A robot's wheel turns on a stub axle that passes through the tub's 3 mm steel wall. This piece holds its bearings there. Datum: the wall's inner face; outboard is positive.

- The wall has a 52 H8 hole and four 6.6 mm holes on a 64 mm circle, for M6 x 12 screws from outside.
- Two bearings, 20 x 42 x 12 mm, lie at -34 to -22 and -7 to 5 mm. A lip seal, 25 x 42 x 7 mm, ends at 14.5 mm.
- The wheel's middle is at 41 mm. It may carry 569 N upward and 398 N sideways at the ground, 111 mm below.
- The axle unit is fitted from inside.
- The wheel hub starts at 16 mm. A chain runs inboard from -38 mm. The tub's floor is 49 mm below the axle, and a shelf 43 mm above it.
- IP67 is wanted, at the screws too.
- 800 a year.

Bearings and seal share one outside diameter, so a single 42 H7 bore takes all three. I turn the piece from 6061-T6 and cut spigot, sealing face and bore in one chucking, which keeps them true to each other.

The bore ends at a lip of 35 mm, which stops the inner bearing's outer ring. A circlip groove at 5.2 mm holds the outer bearing. That bearing sits in the plane of the wall, where the wheel's load is greatest.

The 51.94 mm spigot centres the housing in the wall. An 84 mm flange, 16 mm thick, stays inside. Its face has an O-ring groove, 1.5 mm deep for 2 mm cord, running outside the screw circle. Water that gets past a screw is therefore still on the wet side of the ring. The M6 threads are blind, 10.5 mm deep for 9 mm of screw, with over 2 mm of metal behind them. The body ends at -37 mm, clear of the chain.

CAD program (CadQuery, mm):

```python
"""Bearing housing. The origin lies in the flange's sealing face."""

import math
import cadquery as cq

PITCH = {2: 0.4, 3: 0.5, 4: 0.7, 5: 0.8, 6: 1, 8: 1.25, 12: 1.75}
LEAD_IN = 0.5
TUB_X = 152
SIDE_T = 3
WALL_X = TUB_X - SIDE_T
BEARING_D = 42
BEARING_W = 12
LAND_X0 = 154
SPACER_L = 15
BEARINGS_X = (LAND_X0 - 2 * BEARING_W - SPACER_L, LAND_X0 - BEARING_W)
CASE_X0, CASE_X1, CASE_D, CASE_LIP_D, FLANGE_D, FLANGE_T, SPIGOT_D, SPIGOT_FIT = 112, 163.5, 54, 35, 84, 16, 52, 0.06
CASE_PCD, CASE_THREAD, CASE_DRILL = 64, 10.5, 12.5
CLIP_X0 = 154.2
CLIP_GROOVE_W = 1.85
CLIP_GROOVE_D = 44.5
ORING_BORE, ORING_CORD, ORING_GROOVE_W, ORING_GROOVE_DEEP = 74, 2, 2.7, 1.5


def polar(r, angle):
    return r * math.cos(math.radians(angle)), r * math.sin(math.radians(angle))


def bolt_circle(diameter):
    return [polar(diameter / 2, 45 + 90 * k) for k in range(4)]


def turned(*corners):
    """A solid turned about z from a section through corners (r, z)."""
    return cq.Workplane("XZ").polyline(corners).close().revolve(360, (0, 0, 0), (0, 1, 0))


def ring(inner, outer, z0, z1):
    """A ring about z."""
    return turned((inner / 2, z0), (outer / 2, z0), (outer / 2, z1), (inner / 2, z1))


def tapped_hole(d, thread, drill):
    """A blind tapped hole that runs from the origin toward -z."""
    core = (d - PITCH[d]) / 2
    return turned((0, 0), (d / 2, 0), (d / 2, -thread), (core, -thread), (core, -drill), (0, -drill - core * math.tan(math.radians(20))))


z0, z1, clip, c = CASE_X0 - WALL_X, CASE_X1 - WALL_X, CLIP_X0 - WALL_X, LEAD_IN
shoulder, bore, spigot = BEARINGS_X[0] - WALL_X, BEARING_D / 2, (SPIGOT_D - SPIGOT_FIT) / 2
groove = ORING_BORE + ORING_CORD
piece = (
    turned((CASE_LIP_D / 2, z0), (CASE_D / 2 - c, z0), (CASE_D / 2, z0 + c), (CASE_D / 2, -FLANGE_T), (FLANGE_D / 2 - c, -FLANGE_T), (FLANGE_D / 2, c - FLANGE_T),
           (FLANGE_D / 2, -c), (FLANGE_D / 2 - c, 0), (spigot, 0), (spigot, z1 - 2 * c), (spigot - 2 * c, z1), (bore + c, z1), (bore, z1 - 2 * c),
           (bore, shoulder), (CASE_LIP_D / 2, shoulder))
    .cut(ring(BEARING_D, CLIP_GROOVE_D, clip, clip + CLIP_GROOVE_W))
    .cut(ring(groove - ORING_GROOVE_W, groove + ORING_GROOVE_W, -ORING_GROOVE_DEEP, 0))
)
for x, y in bolt_circle(CASE_PCD):
    piece = piece.cut(tapped_hole(6, CASE_THREAD, CASE_DRILL).translate((x, y, 0)))

result = piece
```
